- A robot's fender, front plate and side panel meet at a corner. This part ties the first two together and gives the panel something to be screwed to.
- Datum: y = 0 at the front plate's rear face, negative rearward; z = 0 at the top of the fender's floor.
- Front plate: 6 mm steel, from z = −59 to 121.
- Fender: its 6 mm floor ends in an edge along the part's inner face. Its upright lip, 40 high, ends at y = −188.
- Panel: 2 mm sheet flat against the outer face, with M6 screws at (−167, 21), (−62, −74), (−17, −29) and (−17, 87).
- The panel's lower edge drops from (−222, −9) to (−72, −114) and rises to (0, −56). Nothing may show below it.
- Loads: panel weight and shaking. Spray and mud.
- 60 a year, usable on either side.

Everything it joins lies in or against one upright plane, so a flat plate does the job. It is laser-cut from 6 mm S235, the fender lip's thickness, and so carries the lip's outer face on to the front plate.

Four holes are tapped M6. Six millimetres gives one diameter of thread, enough for panel screws, and no nuts are needed behind.

The outline goes only where there is work. A 46 mm band continues the lip after a gap of 6 mm, and covers the edge of the fender's floor. A 34 mm tongue climbs the front plate to reach the top screw. Below the fender the plate drops to a blunt point round the two low screws, its edge staying inside the panel's so that it can't be seen. It is welded along the front plate and the fender's floor, and so braces the corner. Bare S235 would rust in spray and mud, so it is painted after welding. With no bends, the same blank serves left and right.

The model, in build123d:

```python
"""Front gusset, drawn flat in the robot's own (y, z): the brief's datum lies at (FRONT_Y, FLOOR_Z), which is (1262, 654)."""

from math import dist, radians, sin, tan
from build123d import *

FLOOR_Z, FENDER_T, FENDER_LIP, GUSSET_Y = 654, 6, 40, (-920, 1080)
GUSSET_TOP = FLOOR_Z + FENDER_LIP
FRONT_Y = 1262
SIDE_SCREWS = [(-705 + 225 * i, 675) for i in range(9)]
FRONT_GUSSET_SCREWS = [(1200, 580), (1245, 625), (1245, 741)]
NOSE_SCREW_Z = 763


def outline(*corners):
    """A face from corners (x, y), rounded corners (x, y, radius) and ("via", x, y) for an arc between its neighbours."""
    stops = []
    for before, corner, after in zip((corners[-1], *corners), corners, (*corners[1:], corners[0])):
        if corner[0] == "via" or len(corner) == 2 or not corner[2]:
            stops.append(corner if corner[0] == "via" else corner[:2])
            continue
        here, r = Vector(*corner[:2]), corner[2]
        back, on = ((Vector(*p[:2]) - here).normalized() for p in (before, after))
        half = radians(back.get_angle(on)) / 2
        start, end, crown = here + back * r / tan(half), here + on * r / tan(half), here + (back + on).normalized() * (r / sin(half) - r)
        stops += [(start.X, start.Y), ("via", crown.X, crown.Y), (end.X, end.Y)]
    edges = []
    for before, stop, after in zip((stops[-1], *stops), stops, (*stops[1:], stops[0])):
        if stop[0] == "via":
            edges.append(Edge.make_three_point_arc(before, stop[1:], after))
        elif after[0] != "via" and dist(stop, after) > 1e-6:
            edges.append(Edge.make_line(stop, after))
    face = Face(Wire(edges))
    return face if face.normal_at().Z > 0 else -face


def holes(points, d):
    """Round holes in the sketch at hand."""
    with Locations(*points):
        Circle(d / 2, mode=Mode.SUBTRACT)


with BuildPart() as part:
    with BuildSketch():
        add(outline((FRONT_Y, NOSE_SCREW_Z), (FRONT_Y - 34, NOSE_SCREW_Z, 8), (FRONT_Y - 34, GUSSET_TOP, 8), (GUSSET_Y[1], GUSSET_TOP, 5), (GUSSET_Y[1], FLOOR_Z - FENDER_T), (1195, 552, 8), (FRONT_Y, 605)))
        holes(FRONT_GUSSET_SCREWS + SIDE_SCREWS[-1:], 6)
    extrude(amount=FENDER_T)

result = part.part
```
